This housing closes the rear of a robot's upper arm. It bears the rear end of the rolling tube and carries two motors that drive gears inside it. Datum: tube axis (y = z = 0), arm's rear face x = 0, rear +x; mm.

- Arm face: six M8 on a 152 circle at 25, 155, 205, 248, 292, 335°; 8 mm dowels at y ±76.
- Taper bearing 80 × 110 × 20, shoulder at x 4; up to 4 kN radial.
- Two wheels on the axis, up to 208 across, x 41 to 62, in oil.
- Motors: axes at (38.3, 105.1) and (−46.8, 105.1), spigot 70, four M5 on a 90 circle from 45°, 156 long, pinions up to x 62. Each must come out forward, alone; a fixed wall stands at x −162.
- Rear cover at x 64: M5 on a 223 circle at 20, 160, 205, 248, 292, 335°, one at z 134; 5 mm dowels at y ±111.5.
- 400 a year.

Taking out a motor decides the shape. Its pinion ends at x 62, and the motor must move forward until the pinion has left the wall. So the head above z 63 is stepped back and the motors' face lies at x 29. A motor then ends at x −127, has 35 mm to the fixed wall and needs 33.

Below the step, the floor is 24 mm thick and holds the bearing. The six M8 heads are sunk 9 mm into it, which gives them a cut seat in the cast floor and leaves 18 mm to the wheels. Behind the motors the wall is 11 mm, enough for M5 threads.

The pot is a drum of 236 mm with the head on top, sand cast in aluminium A356: light at the arm's end, and with a cheap pattern for 400 a year. The gear room stays as cast, 212 mm at its mouth. Joint faces, bearing seat and motor spigots are milled. Of the two front dowels, one has a round hole and the other a slot that takes up the scatter of their distance.

The part in FreeCAD (millimetres):

```python
"""Gear pot. In this program the arm's rear face lies at x = 258 and the tube axis at y = 0, z = 140; +x points to the rear."""

import math
import FreeCAD as App
import Part
from FreeCAD import Vector

TUBE_Z = 140
STOCK = 3
PLAY = 0.03
TIGHT = 0.02
DOWEL_SLOT = 2  # of two dowels that stand far apart, the second goes into a slot that is so much longer than wide
LEAD_IN = 0.5


def polar(r, angle, about=(0, 0)):
    return about[0] + r * math.cos(math.radians(angle)), about[1] + r * math.sin(math.radians(angle))


def ring_of(d, count, start=0, about=(0, 0)):
    return [polar(d / 2, start + 360 * k / count, about) for k in range(count)]


def heading(a, b):
    return math.degrees(math.atan2(b[1] - a[1], b[0] - a[0]))


TUBE_AXIS = (0, TUBE_Z)
HOUSING_REAR = 258
DRUM_D = 236
POT_FLOOR = 282
POT_REAR = 322
BEARING_D, BEARING_WIDTH = 110, 20  # taper roller bearing 32916
REAR_BEARING_X = POT_FLOOR - BEARING_WIDTH

# numbers of teeth
MODULE = 1.25
TILT_PINION, TILT_INPUT = 19, 160
TURN_PINION, TURN_INPUT = 19, 165  # the larger wheel, so that its pinion is drawn out past the other
TURN_INPUT_TIP_D = MODULE * TURN_INPUT + 2 * MODULE * (1 - 0.3)

POT_STEP, WRIST_MOTOR_FACE, WRIST_MOTOR_WALL = 203, 287, 298
WRIST_MOTORS = [polar(MODULE * (TILT_PINION + TILT_INPUT) / 2, 70, TUBE_AXIS), polar(MODULE * (TURN_PINION + TURN_INPUT) / 2, 114, TUBE_AXIS)]
SMALL_SPIGOT = 70
SMALL_CIRCLE = 90
WRIST_MOTOR_BOLTS = [at for motor in WRIST_MOTORS for at in ring_of(SMALL_CIRCLE, 4, 45, motor)]
POT_BOLTS, POT_DOWELS = [polar(76, a, TUBE_AXIS) for a in (25, 155, 205, 248, 292, 335)], [(-76, TUBE_Z), (76, TUBE_Z)]
REAR_CIRCLE = 223
REAR_SCREWS = [polar(REAR_CIRCLE / 2, a, TUBE_AXIS) for a in (20, 160, 205, 248, 292, 335)] + [(0, 274)]
REAR_DOWELS = ring_of(REAR_CIRCLE, 2, 0, TUBE_AXIS)


def cone(at, d0, d1, start, end):
    return Part.makeCone(d0 / 2, d1 / 2, abs(end - start), Vector(start, *at), Vector(end - start, 0, 0))


def rod(at, d, start, end):
    return Part.makeCylinder(d / 2, abs(end - start), Vector(start, *at), Vector(end - start, 0, 0))


def narrowing(start, end, draft):
    return abs(end - start) * math.tan(math.radians(draft))


def drafted_round(at, d, start, end, draft):
    return cone(at, d, d - 2 * narrowing(start, end, draft), start, end)


def outline(circles, x):
    """The string around these circles (y, z, radius), counterclockwise, at x."""
    following = circles[1:] + circles[:1]
    normals = [heading(a, b) - math.degrees(math.acos((a[2] - b[2]) / math.hypot(b[0] - a[0], b[1] - a[1])))
               for a, b in zip(circles, following)]
    edges = []
    for (y, z, r), after, a, b in zip(circles, following, normals[-1:] + normals[:-1], normals):
        sweep = (b - a) % 360
        bend = [Vector(x, *polar(r, a + k * sweep / 2, (y, z))) for k in range(3)]
        edges.append(Part.Arc(*bend).toShape())
        edges.append(Part.makeLine(bend[2], Vector(x, *polar(after[2], b, after[:2]))))
    return Part.Wire(edges)


def drafted(circles, start, end, draft):
    """The outline drawn out from start to end, narrowing by the draft."""
    less = narrowing(start, end, draft)
    far = [(y, z, r - less) for y, z, r in circles]
    return Part.makeLoft([outline(circles, start), outline(far, end)], True, True)


def seat(at, d, top, bottom):
    """A bored seat that opens at top, with a lead-in chamfer."""
    lip = top + math.copysign(LEAD_IN, bottom - top)
    return [cone(at, d + 2 * LEAD_IN, d, top, lip), rod(at, d, lip, bottom)]


def blind(at, d, top, bottom, drill_d, beyond):
    """A blind hole whose drill goes deeper than the thread or the reamed fit."""
    way = math.copysign(1, bottom - top)
    drilled = bottom + way * beyond
    return [rod(at, d, top, bottom), rod(at, drill_d, bottom, drilled), cone(at, drill_d, 0, drilled, drilled + way * 0.3 * drill_d)]


def tapped(at, top, bottom):
    """A blind M5 thread."""
    return blind(at, 5, top, bottom, 4.2, 3 * 0.8)


def reamed(at, d, top, bottom):
    return blind(at, d, top, bottom, d - 0.2, 1.5)


def gear_pot_casting():
    front, rear = HOUSING_REAR - STOCK, POT_REAR + STOCK
    head = [(-80, 192, 12), (80, 192, 12), (80, 276, 12), (-80, 276, 12)]
    pot = drafted_round(TUBE_AXIS, DRUM_D, rear, front, 1).fuse(drafted(head, rear, front, 1)).removeSplitter()

    # the motors' wall
    low = POT_STEP - 10
    wall = Part.Face(Part.makePolygon([
        Vector(POT_FLOOR, -130, low),
        Vector(WRIST_MOTOR_WALL, -130, low + narrowing(POT_FLOOR, WRIST_MOTOR_WALL, 1)),
        Vector(WRIST_MOTOR_WALL, -130, 320),
        Vector(POT_FLOOR, -130, 320),
        Vector(POT_FLOOR, -130, low),
    ])).extrude(Vector(0, 260, 0))
    room = drafted_round(TUBE_AXIS, TURN_INPUT_TIP_D + 4, rear, POT_FLOOR, 1).cut(wall)

    pot = pot.cut(room)
    pot = pot.cut(drafted_round(TUBE_AXIS, BEARING_D + 6, WRIST_MOTOR_WALL, POT_FLOOR, 1))
    for motor in WRIST_MOTORS:
        pot = pot.cut(drafted([(*motor, 20), (motor[0] / 2, motor[1] - 40, 34)], rear, WRIST_MOTOR_WALL, 1))
    pot = pot.cut(drafted_round(TUBE_AXIS, 98, POT_FLOOR, front, 2))
    return pot.removeSplitter()


cuts = [
    Part.makeBox(STOCK, 300, 300, Vector(POT_REAR, -150, 0)),
    Part.makeBox(STOCK, 300, 300, Vector(HOUSING_REAR - STOCK, -150, 0)),
    # the step that makes room for the motors
    Part.makeBox(WRIST_MOTOR_FACE - HOUSING_REAR, 250, 305 - POT_STEP, Vector(HOUSING_REAR, -125, POT_STEP)),
]
cuts += seat(TUBE_AXIS, BEARING_D - 2 * TIGHT, POT_FLOOR, REAR_BEARING_X)

for at in POT_BOLTS:
    cuts += [rod(at, 15, POT_FLOOR, POT_FLOOR - 9), rod(at, 9, POT_FLOOR - 9, HOUSING_REAR)]
for at in REAR_SCREWS:
    cuts += tapped(at, POT_REAR, POT_REAR - 13)
for at in REAR_DOWELS:
    cuts += reamed(at, 5, POT_REAR, POT_REAR - 9)

near, far = POT_DOWELS
cuts += reamed(near, 8, HOUSING_REAR, HOUSING_REAR + 12)
# a slot that points at the first dowel, and takes up the scatter of their distance
slot = [(far[0] + s * DOWEL_SLOT / 2, far[1], (8 + PLAY) / 2) for s in (-1, 1)]
cuts.append(Part.Face(outline(slot, HOUSING_REAR)).extrude(Vector(12, 0, 0)))

for at in WRIST_MOTORS:
    cuts += seat(at, SMALL_SPIGOT + PLAY, WRIST_MOTOR_FACE, WRIST_MOTOR_FACE + 3.5)
    cuts.append(rod(at, 32, WRIST_MOTOR_FACE + 3.5, WRIST_MOTOR_WALL + 1))
for at in WRIST_MOTOR_BOLTS:
    if math.hypot(at[0] - TUBE_AXIS[0], at[1] - TUBE_AXIS[1]) < TURN_INPUT_TIP_D / 2:
        cuts.append(rod(at, 5, WRIST_MOTOR_FACE, WRIST_MOTOR_WALL))
    else:
        cuts += tapped(at, WRIST_MOTOR_FACE, WRIST_MOTOR_WALL)

piece = gear_pot_casting()
for cut in cuts:
    piece = piece.cut(cut)

result = piece.removeSplitter()
Part.show(result)
```
